The rear half of a split tube furnace needs a piece of insulation on its left side. Take all sizes from the tube's axis at the heater's mid-height; the parting plane runs through that axis.

The piece fills the space between the heating muffles, whose flat sides stand 82 mm to the left, and the sheet casing at 99 mm. It runs from the parting plane back to the rear lining at 82 mm, and up and down to the throat blocks at ±100 mm. The door's lining closes against its front.

Two 6 mm thermocouples cross it at heights of ±50 mm. They lie level, point at the axis and come in 22.5° behind the parting plane; they are drawn for service. Two 3.5 mm screws of a thermal cut-out come through the casing 70 mm behind the parting plane, at heights of ±13 mm, and end 6.5 mm inside it. The heating wire nearby may reach 1,250 °C. We need 40 a year.

The piece must insulate, fill its gap and let two probes and two screws in. Ceramic fibre board stands the heat and is cut dry to 17 × 82 × 200 mm. Its dust may cause cancer when breathed in, so it is cut and drilled under extraction, and with a fine-dust mask on.

Each probe gets a straight 6.5 mm hole, so it has 0.5 mm of play and can be drawn without scraping fibre loose. At 22.5° the hole enters the outer face 99 × tan 22.5° = 41 mm behind the parting plane and leaves the inner face at 34 mm. A drill would wander on such a slanted start, so a jig's bush guides it.

The cut-out's screws grip the casing, not the board. Their tips turn free in 5 mm holes, 12 mm deep, which leaves 5.5 mm beyond the tips and 5 mm of board toward the muffles.

The front face has a 1 mm bevel all round.

The model, in CadQuery:

```python
"""Probe lining."""

from math import cos, radians, sin
import cadquery as cq

SIDES = (-1, 1)
LINING_W = 198
TIP_HOLE = 5
TIP_DEPTH = 12
CHAMBER_H = 200
DIVIDER_T = 16
MUFFLE = 82
ZONE_CAP_T, LINING_BEVEL = 8, 1
MUFFLE_H = (CHAMBER_H - DIVIDER_T) / 2 - ZONE_CAP_T
COILS = 8
COIL_ANGLES = [180 * (k + 0.5) / COILS for k in range(COILS)]
POCKET_ANGLES = [(a + b) / 2 for a, b in zip(COIL_ANGLES[::2], COIL_ANGLES[1::2])]
PROBE_D = 6
ZONE_Z = (DIVIDER_T + MUFFLE_H) / 2
PROBE_HOLE = PROBE_D + 0.5
PROBE_ANGLE = POCKET_ANGLES[-1]
PROBE_SEAT_R = 118
CUT_OUT_Y = 70
CUT_OUT_PITCH = 26


def polar(r, angle):
    return r * cos(radians(angle)), r * sin(radians(angle))


def across(size, middle=0):
    return middle - size / 2, middle + size / 2


def probe_way(side=-1):
    """From the tube's axis toward a probe's head: on the left, or on the right of a piece that is fitted upside down."""
    x, y = polar(1, PROBE_ANGLE)
    return cq.Vector(-side * x, y, 0)


def make_side_lining():
    return (
        cq.Workplane("XY")
        .box(LINING_W / 2 - MUFFLE, MUFFLE, CHAMBER_H, centered=(True, False, True))
        .faces("<Y")
        .edges()
        .chamfer(LINING_BEVEL)
    )


def make_probe_lining():
    """The rear half's left side lining, which is fitted upside down. x = 0 is the middle of its thickness, 90.5 from the tube's axis; its +x face meets the casing."""
    middle = (LINING_W / 2 + MUFFLE) / 2
    probe_holes = (
        cq.Workplane(cq.Plane(origin=(-middle, 0, 0), xDir=(0, 0, 1), normal=probe_way(1)))
        .pushPoints([(s * ZONE_Z, 0) for s in SIDES])
        .circle(PROBE_HOLE / 2)
        .extrude(PROBE_SEAT_R)
    )
    tip_holes = (
        cq.Workplane("YZ", origin=(LINING_W / 2 - middle, 0, 0))
        .pushPoints([(CUT_OUT_Y, z) for z in across(CUT_OUT_PITCH)])
        .circle(TIP_HOLE / 2)
        .extrude(-TIP_DEPTH)
    )
    return make_side_lining().cut(probe_holes).cut(tip_holes)


result = make_probe_lining()
```
